- One of two opposed wedges behind a jaw crusher's toggle seat. A hand-turned screw slides each across the machine to set the outlet. 48 a year.
- Each travels 330 mm and shifts the seat by 50 mm. At mid-travel the pair fills 192 mm between two parallel faces.
- Room: 1330 mm between the side plates, less 25 mm at each end; 120 mm between the guides.
- From the side plate's inner face, a Tr52x8 screw reaches 530 mm in, its axis 50 mm from the wedge's flat face. Its 10 mm cross pin, 515 mm in, is driven home at mid-travel.
- The screw's nut, a bronze block of 80 x 120 x 90 mm, travels with the wedge.
- The toggle presses with 5.1 MN. At a friction of 0.05, 5.1 x (0.15 - 2 x 0.05) = 0.26 MN pushes the wedge outward.
- Grease enters at mid-width from the face behind, and must reach all three sliding faces.

A shift of 50 mm in 330 mm of travel sets the slope. Over 950 mm the wedge grows from 24 to 168 mm, and two of them make the 192 mm. With its travel, that length just fills the 1280 mm available.

At either end of the range the slopes overlap by only 620 mm, so they bear 5.1 MN / (620 x 119.6 mm) = 69 MPa. I mill the wedge from heat-treated 42CrMo4 bar. Its 119.6 mm leaves 0.4 mm between the guides.

The nut drops into a pocket that is open on one side and keeps it from turning. The screw's bore, 58 mm wide and 515 mm deep, still clears the screw's tip by 10 mm with the wedge fully out. A 10.5 mm cross hole lets the pin be driven in.

Each sliding face has a grease groove. The flat's groove is 560 mm long, so it never leaves the port. Those in the slopes are 340 mm, and still overlap by about 6 mm at the extremes. There, however, each also runs 23 mm out past the other wedge's end, and in one piece it would spill the grease instead of passing it to the second wedge's flat. Grooves short enough to stay covered, 290 mm, would no longer meet. So a 5 mm land, 100 mm from the middle toward the thin end, parts each groove in two, and on either side of it an 8 mm duct joins flat and slope. At the extremes the port feeds only the parts that meet, and those that run out are cut off from it. The port is 9 mm wide, so the land never shuts it, and the wedges can be greased at any setting. The wedge weighs about 70 kg, hence the M12 thread for an eye bolt.

The model, in OpenSCAD:

```openscad
// Setting wedge. Its flat face lies on x = 0 and its middle on y = 0;
// at mid-travel the inner face of the side plate that holds its screw is at y = 665.

$fn = 96;
eps = 0.1;

WEDGE_LONG = 950;
WEDGE_THIN = 24;
WEDGE_THICK = 168;
WEDGE_HIGH = 119.6;
WEDGE_TRAVEL = 165;
WEDGE_SLOPE = (WEDGE_THICK - WEDGE_THIN) / WEDGE_LONG;
SCREW_OFF = 50;
SCREW_ROOM = [58, 515];  // diameter, depth
GREASE_GROOVE = [12, 2];  // width, depth
FLAT_GROOVE = 560;
SLOPE_GROOVE = 340;
GROOVE_LAND = [-100, 5];  // middle, width: narrower than the 9 mm port, so that it never shuts it
WEDGE_DUCT_Y = [-130, -70];  // one on either side of the land, both clear of the screw's bore
WEDGE_SLING_Y = 110;
NUT = [80, 120, 90];
NUT_IN = 95;
COLLAR_PIN = 10;
END_PIN_Y = WEDGE_LONG / 2 - NUT_IN - (NUT[1] + COLLAR_PIN) / 2 - WEDGE_TRAVEL;
DRIFT_HOLE = 10.5;
M12_PITCH = 1.75;

end = WEDGE_LONG / 2;
middle = (WEDGE_THIN + WEDGE_THICK) / 2;

module rounded_rectangle(size, r) {
    offset(r = r)
        square([size[0] - 2 * r, size[1] - 2 * r], center = true);
}

// A hole from the origin up along z, open at its start.
module drill(d, depth) {
    translate([0, 0, -eps])
        cylinder(d = d, h = depth + eps);
}

// A blind thread, with its core drilled three pitches deeper.
module tap(d, pitch, depth) {
    drill(d, depth);
    drill(d - pitch, depth + 3 * pitch);
}

// A groove along a wedge, sunk into the YZ plane. The land parts it in two,
// so that the end that runs out past the other wedge gets no grease.
module grease_groove(long) {
    rotate([90, 0, 90])
        linear_extrude(height = 2 * GREASE_GROOVE[1], center = true)
            for (span = [[-long / 2, GROOVE_LAND[0] - GROOVE_LAND[1] / 2],
                         [GROOVE_LAND[0] + GROOVE_LAND[1] / 2, long / 2]])
                translate([(span[0] + span[1]) / 2, 0])
                    rounded_rectangle([span[1] - span[0], GREASE_GROOVE[0]], 5);
}

difference() {
    linear_extrude(height = WEDGE_HIGH, center = true)
        polygon([[0, -end], [WEDGE_THIN, -end], [WEDGE_THICK, end], [0, end]]);

    translate([SCREW_OFF, end, 0])
        rotate([90, 0, 0])
            drill(SCREW_ROOM[0], SCREW_ROOM[1]);

    // the screw's end pin is driven through here
    translate([SCREW_OFF, END_PIN_Y, WEDGE_HIGH / 2])
        rotate([180, 0, 0])
            drill(DRIFT_HOLE, WEDGE_HIGH + eps);

    translate([SCREW_OFF, end - NUT_IN, -NUT[2] / 2])
        linear_extrude(height = WEDGE_HIGH)
            rounded_rectangle([NUT[0], NUT[1]], 10);

    grease_groove(FLAT_GROOVE);

    translate([middle, 0, 0])
        rotate([0, 0, -atan(WEDGE_SLOPE)])
            grease_groove(SLOPE_GROOVE);

    // grease passes from the face behind to all three sliding faces
    for (y = WEDGE_DUCT_Y)
        translate([0, y, 0])
            rotate([0, 90, 0])
                drill(8, middle);

    // for an eye bolt
    translate([SCREW_OFF, WEDGE_SLING_Y, WEDGE_HIGH / 2])
        rotate([180, 0, 0])
            tap(12, M12_PITCH, 21);
}
```
